Two of these blades lift one rotor of a spraying drone, turning anticlockwise seen from above. The rotor must give 136 N at 2,950 rpm for minutes on 6.1 N m, and 264 N at 4,100 rpm for seconds. The next rotor's axis is 941 mm away. Each blade swings 90° both ways on an 8 mm bolt, parallel to the shaft and 35 mm from it. It carries a pressed-in bronze bush, 12 mm across and 12 mm long. Hub and strap leave 12.46 mm between their faces, of which washer, shim and spring take 1.7 mm. The hub's block stands 16.5 mm inboard of the bolt. Grit, sun and pesticide wear the blades; 12,000 a year are needed.

At 12,000 a year a moulded blade is the cheap one, and glass-filled nylon gated at the root lays its fibres along the span, where rotation pulls. The mould parts along the camber.

The tip reaches 440 mm from the shaft, which leaves about 60 mm to an equal neighbour. Pitch falls from 18° near the root to 8° at the tip, as the air meets the faster tip at a flatter angle. The chord is widest, 90 mm, at 88 mm from the pivot. Edges are 1.1 mm thick so that they fill.

The root is 10.76 mm thick, just what washer, shim and spring leave. Its rounded end, 16 mm from the bolt's axis, clears the hub's block by 0.5 mm when straight or folded, and by 0.3 mm halfway, where its corners pass. It is cored from both faces to a 4.4 mm web round the bush. A 5 mm gusset runs from its trailing rim to 58 mm out, so the thin blade doesn't start at a square step on that side. I estimate 46 MPa there at full thrust, still to be tested. Over the other 25 mm of the root's width the blade starts at a step, at its thickest 1.6 mm high on top and 3.3 mm beneath, where a sharp corner could double the stress. So that corner has a 1.5 mm fillet on both faces, which leaves about 1.4 times in bending and 1.7 times in the pull of rotation, by the handbook curves for a flat bar stepped from 10.76 to 5.8 mm. Where the blade is thickest the fillet is 1.5 mm high on top and 1.1 mm beneath, and it is lower toward the blade's edges.

The part in build123d (millimetres):

```python
"""Blade anticlockwise."""

import math
from build123d import *

DRAFT = 1  # degrees, on mouldings
BELL_Z = (31.5, 73)
PROP_R, PIVOT_X, ROOT_R = 440, 35, 16
HUB_T = 15.5
STRAP_T = 3.04
WASHER_T = 0.5
SHOULDER, SHOULDER_SEAT, BLADE_BUSH = (8, 20), 4.5, (12, 12)  # each pivot is let into the hub and held by the strap, in double shear; the bush's diameter and length
ROOT_Z = BELL_Z[1] + HUB_T
STRAP_Z = ROOT_Z - SHOULDER_SEAT + SHOULDER[1] - STRAP_T
WAVE_GAP = 0.7  # a wave spring under the strap presses a shim on each blade with 60 N, so it stays where it is folded
ROOT_T = STRAP_Z - ROOT_Z - 2 * WASHER_T - WAVE_GAP
BLADE = [  # from the pivot: span, leading edge, trailing edge, pitch angle, thickness
    (18, 15.5, -15.5, 0, 5.8), (34, 21, -25, 7, 5.8), (58, 27, -41, 16, 5.5), (88, 32, -54, 18, 5), (135, 32, -51, 16, 4.5), (200, 28, -43, 13, 4.2),
    (275, 23, -34, 10.5, 3.6), (340, 19, -27, 9, 3), (382, 14, -23, 8, 2.4), (PROP_R - PIVOT_X, 3, -18, 8, 1.8)]
BLADE_EDGE, CAMBER, ROOT_WEB = 1.1, 0.035, 4.4
ROOT_END, ROOT_DRAFT, GUSSET_W, GUSSET_FLARE = 24, 2, 5, 3  # the root's trailing rim runs out along the blade as a gusset
STEP_FILLET = 1.5  # where the blade leaves the root's end, on both faces
Z = Vector(0, 0, 1)
CUT = Mode.SUBTRACT


def tan(degrees):
    return math.tan(math.radians(degrees))


def rect(x0, x1, y0, y1):
    return [(x0, y0), (x1, y0), (x1, y1), (x0, y1)]


def inset(points, by):
    """An anticlockwise outline with its sides moved inward: all by one amount, or each by its own."""
    by = by if isinstance(by, list) else [by] * len(points)
    sides = []
    for (x0, y0), (x1, y1), d in zip(points, points[1:] + points[:1], by):
        length = math.hypot(x1 - x0, y1 - y0)
        a, b = (y0 - y1) / length, (x1 - x0) / length
        sides.append((a, b, a * x0 + b * y0 + d))
    return [((c * e - f * b) / (a * e - d * b), (a * f - d * c) / (a * e - d * b)) for (a, b, c), (d, e, f) in zip(sides[-1:] + sides[:-1], sides)]


def outline(points, r=0, z=0, plane=Plane.XY):
    """A face at height z with rounded corners: one radius, or one for each corner."""
    corners, turns = [Vector(*p, z) for p in points], []
    for before, corner, after, radius in zip(corners[-1:] + corners, corners, corners[1:] + corners[:1], r if isinstance(r, list) else [r] * len(points)):
        back, on = (before - corner).normalized(), (after - corner).normalized()
        half = math.radians(back.get_angle(on)) / 2
        run = min(max(radius, 0) / math.tan(half), 0.495 * (before - corner).length, 0.495 * (after - corner).length)
        turns.append((corner + back * run, corner + (back + on).normalized() * (run * (1 - math.sin(half)) / math.cos(half)), corner + on * run) if run else (corner,))
    edges = []
    for turn, following in zip(turns, turns[1:] + turns[:1]):
        edges += [Edge.make_three_point_arc(*turn)] if len(turn) > 1 else []
        edges.append(Edge.make_line(turn[-1], following[0]))
    return Face(Wire(edges)).moved(plane.location)


def lofted(levels, plane=Plane.XY, ruled=True):
    return Solid.make_loft([outline(points, r, z, plane).outer_wire() for points, r, z in levels], ruled=ruled)


def stack(levels, plane=Plane.XY, mode=Mode.ADD):
    """A body through outlines (points, corner radius, height), with straight sides between them."""
    add(lofted(levels, plane), mode=mode)


def taper(points, z0, z1, r=0, draft=DRAFT, plane=Plane.XY, mode=Mode.ADD):
    """A block that narrows from z0 toward z1."""
    stack([(points, r, z0), (inset(points, abs(z1 - z0) * tan(draft)), r, z1)], plane, mode)


def spindle(points, z0, mid, z1, r=0, draft=DRAFT, plane=Plane.XY, mode=Mode.ADD):
    """A block that narrows both ways from a parting at mid."""
    stack([(inset(points, (mid - z0) * tan(draft)), r, z0), (points, r, mid), (inset(points, (z1 - mid) * tan(draft)), r, z1)], plane, mode)


def revolved(profile, plane):
    return Solid.revolve(Face(Wire.make_polygon([plane.from_local_coords((r, 0, z)) for r, z in profile])), 360, Axis(plane.origin, plane.z_dir))


def post(places, d, z0, z1, draft=0, plane=Plane.XY, mode=Mode.ADD):
    """Round bosses, or holes, of diameter d at z0 that narrow toward z1."""
    tip = d / 2 - abs(z1 - z0) * tan(draft)
    add([revolved([(0, z0), (d / 2, z0), (tip, z1), (0, z1)], Plane(plane.location * Pos(x, y))) for x, y in places], mode=mode)


ALONG_X = Plane.YZ  # for outlines in y and z that are stacked along x
CHORD = (0, 0.04, 0.12, 0.3, 0.5, 0.75, 1)  # stations from the leading edge
FULLNESS = (0, 0.42, 0.76, 1, 0.88, 0.5, 0)


def camber_line(row, hand):
    x, lead, trail, pitch, _ = row
    arch = 4 * CAMBER * (lead - trail) * min(pitch / 8, 1)
    return [Vector(x, hand * (y := lead + (trail - lead) * s), y * tan(pitch) + arch * s * (1 - s)) for s in CHORD]


def blade_section(line, t, chord=CHORD, fullness=FULLNESS):
    """Across the blade: up to t thick, round its camber line."""
    skins = [[p + Z * up * (BLADE_EDGE + (t - BLADE_EDGE) * f) / 2 for p, f in zip(line, fullness)] for up in (1, -1)]
    top, bottom = (Edge.make_spline(skin, parameters=list(chord)) for skin in skins)
    return Face(Wire([top, Edge.make_line(skins[0][-1], skins[1][-1]), bottom, Edge.make_line(skins[1][0], skins[0][0])]))


def step_section(x, rise, hand):
    """Across the fillet at the root's end: the blade at x, raised on both faces. Its aft end lies inside the gusset."""
    rows = BLADE[:3]  # parabolas through these run close to the loft
    shares = [math.prod((x - other[0]) / (row[0] - other[0]) for other in rows if other is not row) for row in rows]
    line = [a * shares[0] + b * shares[1] + c * shares[2] for a, b, c in zip(*(camber_line(row, hand) for row in rows))]
    line[-1] = (line[-2] + line[-1]) * 0.5
    return blade_section(line[1:], BLADE[0][4] + 2 * rise, (*CHORD[1:-1], 0.875), (*FULLNESS[1:-1], 0.25))


def gusset_section(a, b, t):
    """Across a blade's gusset: t thick, and drafted both ways from the parting between a and b, which are (y, z)."""
    lean = math.copysign(t / 2 * tan(ROOT_DRAFT), b[0] - a[0])
    return [a, (a[0] + lean, a[1] - t / 2), (b[0] - lean, b[1] - t / 2), b, (b[0] - lean, b[1] + t / 2), (a[0] + lean, a[1] + t / 2)]


hand = 1

sections, root = [blade_section(camber_line(row, hand), row[4]) for row in BLADE], rect(-ROOT_R, ROOT_END, -ROOT_R, ROOT_R)
wall = ROOT_END - ROOT_T / 2 * tan(ROOT_DRAFT)  # the root's end face, at its top
arc = [(wall + STEP_FILLET * (1 - math.cos(turn)), STEP_FILLET * (1 - math.sin(turn))) for turn in (k * math.pi / 8 for k in range(5))]  # four flats, within 0.03 of round
step = [step_section(x, rise, hand) for x, rise in [(wall - 3, STEP_FILLET), *arc, (wall + 2 * STEP_FILLET, -STEP_FILLET / 3)]]  # it starts inside the root and ends inside the blade
foot, rim = (gusset_section((hand * (wide - ROOT_R), 0), (-hand * ROOT_R, 0), ROOT_T) for wide in (GUSSET_W + GUSSET_FLARE, GUSSET_W))
middle, aft = camber_line(BLADE[2], hand)[4:6]
run_out = gusset_section(*[(p.Y, p.Z) for p in (aft + (middle - aft).normalized() * GUSSET_W, aft)], BLADE_EDGE)
with BuildPart() as part:
    spindle(root, -ROOT_T / 2, 0, ROOT_T / 2, [ROOT_R - 0.4, 3, 3, ROOT_R - 0.4], ROOT_DRAFT)
    stack([(foot, 0, ROOT_R), (foot, 0, ROOT_END - 1), (rim, 0, ROOT_END - 1 + GUSSET_FLARE), (run_out, 0, BLADE[2][0])], ALONG_X)
    loft(sections)
    loft(step, ruled=True)  # the fillet
    for up in (1, -1):  # the root is cored from both faces, round a hub for the bush
        taper(inset(root, [3.2, 1.8, 3.2, 3.2]), up * ROOT_T / 2, up * ROOT_WEB / 2, [ROOT_R - 3.6, 2, 2, ROOT_R - 3.6], 5, mode=CUT)
        post([(0, 0)], BLADE_BUSH[0] + 8.6, up * (ROOT_WEB / 2 - 0.1), up * ROOT_T / 2, 5)
    post([(0, 0)], BLADE_BUSH[0] - 0.08, -ROOT_T / 2, ROOT_T / 2, mode=CUT)

result = part.part
```
